Liquid food can get through the deck of our machine, and below it sits an open-terminal mains power supply. I need a roof over that supply that also keeps loose 24 V leads off its terminals.

Datum is the supply's centre on the floor. The supply is 159 mm long, 97 mm wide and 30 mm high. Four spacers, 45 mm high with M3 threads in their tops, stand round it on a 176 x 106 mm rectangle. A fan's face stands 74 mm from the centre on one long side, and the deck's underside is 80 mm above the floor. The supply runs warm and needs air from the sides. The roof carries only its own weight. We need 20 a year.

A roof above mains terminals must insulate and must not feed a fire, so the material is flame-retardant ABS V0. It carries nothing, so 3 mm sheet is enough, cut flat on a CNC router, holes included. It must not go on a laser, which melts ABS and drives toxic fumes out of it.

It measures 188 x 118 mm. That overhangs the supply by 14.5 mm at each end and 10.5 mm at each side, so drips from the edge fall clear of the case. At 59 mm from the centre it leaves 15 mm to the fan.

The spacers put it 15 mm above the supply, and all four sides stay open for air. Four 3.4 mm holes match the M3 spacers, with 4.3 mm of sheet outside each. The corners have a 5 mm radius, so leads do not snag.

CAD program (build123d, mm):

```python
"""Drip shield. The origin is the middle of its underside, 45 mm above the datum on the floor."""

from build123d import *

BOTH = (-1, 1)
CUT = Mode.SUBTRACT
M3_CLEAR = 3.4
THIN_SHEET = 3
SHIELD = (188, 118)
SHIELD_PITCH = (176, 106)


def grid(along_x, along_y, centre=(0, 0)):
    return [(centre[0] + i * along_x / 2, centre[1] + j * along_y / 2) for i in BOTH for j in BOTH]


def holes(d, points):
    """Round holes in the sketch at hand."""
    with Locations(*points):
        Circle(d / 2, mode=CUT)


# A roof over the supply and its terminals, which keeps drips and the 24 V leads off them
with BuildPart() as shield:
    with BuildSketch():
        RectangleRounded(*SHIELD, 5)
        holes(M3_CLEAR, grid(*SHIELD_PITCH))
    extrude(amount=THIN_SHEET)

result = shield.part
```
